- Carries the rotor of a stepper motor and drives a ball screw. Datum: mounting face x = 0, outwards positive.
- Output: 14 h6 to x = 37, for a clamp hub or a pulley with set screws.
- Bearings, 15 mm bore, 11 mm wide, pressed on: x = -18 to -7 and -110.5 to -99.5. Front inner ring is 21.4 mm across.
- Rotor: 73 mm of cores and ring magnets, from x = -22 back, bore 17.05 mm, bonded on from the rear. Each core has a key 3.95 mm wide that reaches in to 7.7 mm from the axis.
- A loose 3.5 mm spacer ring fills the space ahead of the rear bearing.
- The magnets are axial; nothing may bridge them.
- Loads: 10 N m, 220 N sideways at x = 20, 60 N inwards, 3,000 rpm. Air gap 0.08 mm.
- The housing's end wall is at x = -113.4.
- 20,000 a year.

Magnetic steel would short the magnets, so the shaft is austenitic 303, which also turns freely. It is turned from both ends, milled, and ground between its centres, so that journals and rotor seat share one axis.

A collar 19.5 mm across and 4 mm long separates rotor and front bearing. The cores are pressed against one side, where a small undercut lets the first sheet lie flat; the bearing's inner ring rests on the other. The 17 mm seat is 1 mm longer than the rotor, so the spacer ring meets the shaft's own shoulder and the rotor's length does not shift the bearings.

The keyway's floor is 7.6 mm from the axis, just above the 15.01 mm journals, so the cutter runs out over both ends without touching them. Two flats at 90°, 1 mm deep, take set screws. Even the 12 mm circle inside them sees only 29 MPa at 10 N m. Bending at the front bearing is 7.15 N m, about 22 MPa.

CAD program (CadQuery, mm):

```python
"""Shaft, built along z: z here is the brief's x, with 0 at the mounting face and the output end up."""

from math import radians, tan
import cadquery as cq

FRONT_L = 19
STACK_L = 80
STACK_FRONT = -FRONT_L
STACK_MID = STACK_FRONT - STACK_L / 2
LEAD_IN = 0.5
EDGE = 0.3
SHEET = 0.5
SETS = 3
CORE_SHEETS = 20
MAGNET_T = 3
SET_SPACER_T = 2
SEAT_SPARE = 1  # the sets lie against the shaft's collar; their seat is longer, so that the shaft alone places the bearings
KEY_W = 4
KEY_DEPTH = 0.9
CORE_L = CORE_SHEETS * SHEET
SET_L = 2 * CORE_L + MAGNET_T
ROTOR_L = SETS * SET_L + (SETS - 1) * SET_SPACER_T + SEAT_SPARE
ROTOR_FRONT, ROTOR_REAR = STACK_MID + ROTOR_L / 2, STACK_MID - ROTOR_L / 2  # the ends of the seat
SHAFT_D = 14
FLAT_FROM = 7
FLAT_DEPTH = 1
SHAFT_OUT, CORE_SEAT_D, FIT, CENTRE_D = 37, 17, 0.01, 3
BEARING_BORE = 15
BEARING_W = 11
COLLAR_D, COLLAR_L, UNDERCUT_W, UNDERCUT_DEPTH = 19.5, 4, 1, 0.2  # between the first core and the front bearing
SPACER_L = 3.5
FRONT_BEARING = ROTOR_FRONT + COLLAR_L  # the rear face of each bearing
REAR_BEARING = ROTOR_REAR - SPACER_L - BEARING_W
FRONT_SEAT = FRONT_BEARING + BEARING_W
JOURNAL_END, SHAFT_REAR = FRONT_SEAT + 1, REAR_BEARING - LEAD_IN


def shaft_profile():
    """(r, z) from the output end to the rear end."""
    out, journal, collar, seat = (SHAFT_D - FIT) / 2, (BEARING_BORE + FIT) / 2, COLLAR_D / 2, CORE_SEAT_D / 2
    undercut = seat - UNDERCUT_DEPTH  # the first sheet lies flat on the collar
    return [(out - LEAD_IN, SHAFT_OUT), (out, SHAFT_OUT - LEAD_IN), (out, JOURNAL_END + 1), (journal, JOURNAL_END), (journal, FRONT_BEARING),
            (collar, FRONT_BEARING), (collar, ROTOR_FRONT), (undercut, ROTOR_FRONT), (undercut, ROTOR_FRONT - UNDERCUT_W),
            (seat, ROTOR_FRONT - UNDERCUT_W), (seat, ROTOR_REAR + EDGE), (seat - EDGE, ROTOR_REAR),
            (journal, ROTOR_REAR), (journal, SHAFT_REAR + LEAD_IN), (journal - LEAD_IN, SHAFT_REAR)]


centre = CENTRE_D / 2 / tan(radians(30))
shaft = (
    cq.Workplane("XZ")
    .polyline([(0, SHAFT_OUT - centre), (CENTRE_D / 2, SHAFT_OUT), *shaft_profile(), (CENTRE_D / 2, SHAFT_REAR), (0, SHAFT_REAR + centre)])
    .close()
    .revolve(360, (0, 0, 0), (0, 1, 0))
)

flats = (
    cq.Workplane("XY", origin=(0, 0, FLAT_FROM))
    .polarArray(SHAFT_D / 2, -90, 90, 2)
    .box(2 * FLAT_DEPTH, SHAFT_D, SHAFT_OUT, centered=(True, True, False))
)

# keyway for the cores, run out through the collar
keyway = (
    cq.Workplane("YZ", origin=(CORE_SEAT_D / 2 - KEY_DEPTH, 0, 0))
    .center(0, STACK_MID + COLLAR_L / 2)
    .rect(KEY_W, ROTOR_L + COLLAR_L)
    .extrude(COLLAR_D / 2)
)

result = shaft.cut(flats).cut(keyway)
```
